- Top closure of a welded column, 660 mm wide and 500 mm deep outside, with walls 7.94 mm thick. It carries the saddle of a travelling manipulator.
- Datum: the column's centre line and its front face.
- The saddle's base is 15.7 mm thick and starts 25 mm behind the front. It has eight holes for M10 screws, 312 mm to each side, at 45, 185, 325 and 465 mm behind the front.
- Two 10 mm pins, one of them a diamond pin, set the saddle's place: 240 mm to each side, 250 mm behind the front. They stay in this part.
- Eleven cables and hoses, up to 8 mm across, rise through the middle. The saddle's own opening there is 300 × 200 mm.
- Loads: 1.0 kN m tipping forward; 4 kN sideways, 250 mm above the top face; 1.6 kN of weight up to 1,050 mm off centre.
- Needed: 80 a year.

This plate closes the column and is also the machined seat for everything above. It is S235, laser-cut and welded to the four walls. The top is milled after welding, when the plate has finished moving; over 3 mm is allowed for that, and 15.7 mm remains.

The M10 holes are tapped straight into the plate. A 30 mm screw through the saddle's base finds 14.3 mm of thread, so no nuts are needed inside the closed column. At 312 mm from the centre the threads stay 5 mm clear of the side walls.

Sideways load puts (4,000 × 250 + 1,600 × 1,050) / (624 × 4) = 1.1 kN on a screw, and tipping over the base's front edge adds about 0.7 kN, which is little for an M10.

The pin holes are reamed to 9.98 mm, so the pins stay here when the saddle is lifted off. The 300 × 200 mm opening matches the saddle's and has 30 mm corners.

CAD program (CadQuery, mm):

```python
"""Column top."""

import cadquery as cq

G15 = 15.7
LEAD_IN = 0.5
DOWEL_SEAT = {5: 4.99, 6: 5.99, 8: 7.98, 10: 9.98}  # undersize reamers, for the piece that keeps an ISO 2338 m6 pin


def grid(xs, ys):
    return [(x, y) for x in xs for y in ys]


def about(centre, *offsets):
    """Both sides of a centre."""
    return sorted(centre + side * offset for offset in offsets for side in (-1, 1))


def row(count, pitch, centre=0.0):
    return [centre + (k - (count - 1) / 2) * pitch for k in range(count)]


PEDESTAL_D = 500
COLUMN_W = 660
TOP_WAY = (300, 200)
SADDLE_BOLT_X, SADDLE_BOLT_Y = 312, row(5, 140, 325)  # the heads clear the welds of the saddle's side plates, and the threads the column's walls; the fifth row lies behind the column and is left out here
SADDLE_BOLTS = grid(about(0, SADDLE_BOLT_X), SADDLE_BOLT_Y[:-1])
SADDLE_DOWELS = [(-240, 250), (240, 250)]


def seats(body, points, d):
    """Fitting bores with their lead-in."""
    return body.pushPoints(points).cskHole(d, d + 2 * LEAD_IN, 90)


top_way = (
    cq.Workplane("XY")
    .center(0, PEDESTAL_D / 2)
    .rect(*TOP_WAY)
    .extrude(G15)
    .edges("|Z")
    .fillet(30)
)

part = (
    cq.Workplane("XY")
    .center(0, PEDESTAL_D / 2)
    .rect(COLUMN_W, PEDESTAL_D)
    .extrude(G15)
    .cut(top_way)
    .faces(">Z")
    .workplane(origin=(0, 0, G15))
    .pushPoints(SADDLE_BOLTS)
    .hole(10)
)
part = seats(part.faces(">Z").workplane(origin=(0, 0, G15)), SADDLE_DOWELS, DOWEL_SEAT[10])

result = part
```
